Over-centre locks hold a drone's folding arms open. In each, a short adjustable strut pushes between a pin on the arm and a spring pack on the lever; this part is the strut's fixed end. We need 8,000 a year.
- Datum: the seat on the arm's pin, a flat 7 mm long, 3 mm from the pin's axis. An M4 thread 7 mm deep runs on through the pin.
- The pin sits between two prongs at least 7.2 mm apart. The part must pass between them up to 12 mm from the seat.
- The other end enters a bought M5 coupling nut, 8 mm across flats, whose near end stands 24.3 mm from the seat. It adjusts by 2 mm either way. A 2.7 mm lock nut lies against it.
- Load: 1.8 kN of compression, applied each time the lock is shut.
- It must be held by a common spanner while the nut is tightened. Rain and spray chemicals reach it.

I start from 8 mm hexagon bar in stainless steel 303, which turns well and stands the wet. The coupling nut has the same 8 mm flats, so one size of spanner fits both.

From the seat, a round neck 6 mm in diameter and 12 mm long passes between the prongs. Then 6 mm of the hexagon is left for the spanner, and an M5 thread 18 mm long follows. Set at its middle, that thread stands 11.7 mm in the coupling nut, and never less than 9.7.

The load goes through the neck's shoulder onto the flat, so the 7 mm M4 end only keeps the stud on its pin. The weakest place in the load path is the relief at the root of the M5 thread, 3.9 mm across: 1,800 N on 11.9 mm2 is 151 MPa. The neck sees 64 MPa.

CAD program (FreeCAD, mm):

```python
"""Lock stud. Its seat on the arm's pin is on z = 0, and its M4 end points down."""

from math import cos, pi, radians, sin

import FreeCAD as App
import Part
from FreeCAD import Vector

STUD_FLATS, STUD_NECK, STUD_HEXAGON, STUD_THREAD = 8, (6, 12), 6, 7  # the neck passes between the two prongs that hold the pin
STUD_SCREW = (5, 18)


def hexagon(flats, z):
    radius = flats / 2 / cos(pi / 6)
    points = [Vector(radius * cos(radians(a)), radius * sin(radians(a)), z) for a in range(0, 360, 60)]
    return Part.Face(Part.makePolygon(points + points[:1]))


def turn(profile):
    """Revolves a profile of (radius, height) about the z axis."""
    points = [Vector(x, 0, z) for x, z in profile]
    face = Part.Face(Part.makePolygon(points + points[:1]))
    return face.revolve(Vector(0, 0, 0), Vector(0, 0, 1), 360)


def stud_shoulder():
    return STUD_NECK[1] + STUD_HEXAGON


r, neck, screw, low, top = STUD_NECK[0] / 2, STUD_NECK[1], STUD_SCREW[0] / 2, stud_shoulder(), stud_shoulder() + STUD_SCREW[1]
stud = hexagon(STUD_FLATS, neck).extrude(Vector(0, 0, low - neck))
stud = stud.fuse(turn([(0, -STUD_THREAD), (1.5, -STUD_THREAD), (2, 0.5 - STUD_THREAD), (2, -1.5), (1.5, -1.5), (1.5, 0), (r, 0), (r, neck), (0, neck)]))
stud = stud.fuse(turn([(0, low), (screw - 0.55, low), (screw - 0.55, low + 1.5), (screw, low + 1.5), (screw, top - 0.5), (screw - 0.5, top), (0, top)]))

result = stud.removeSplitter()
Part.show(result)
```
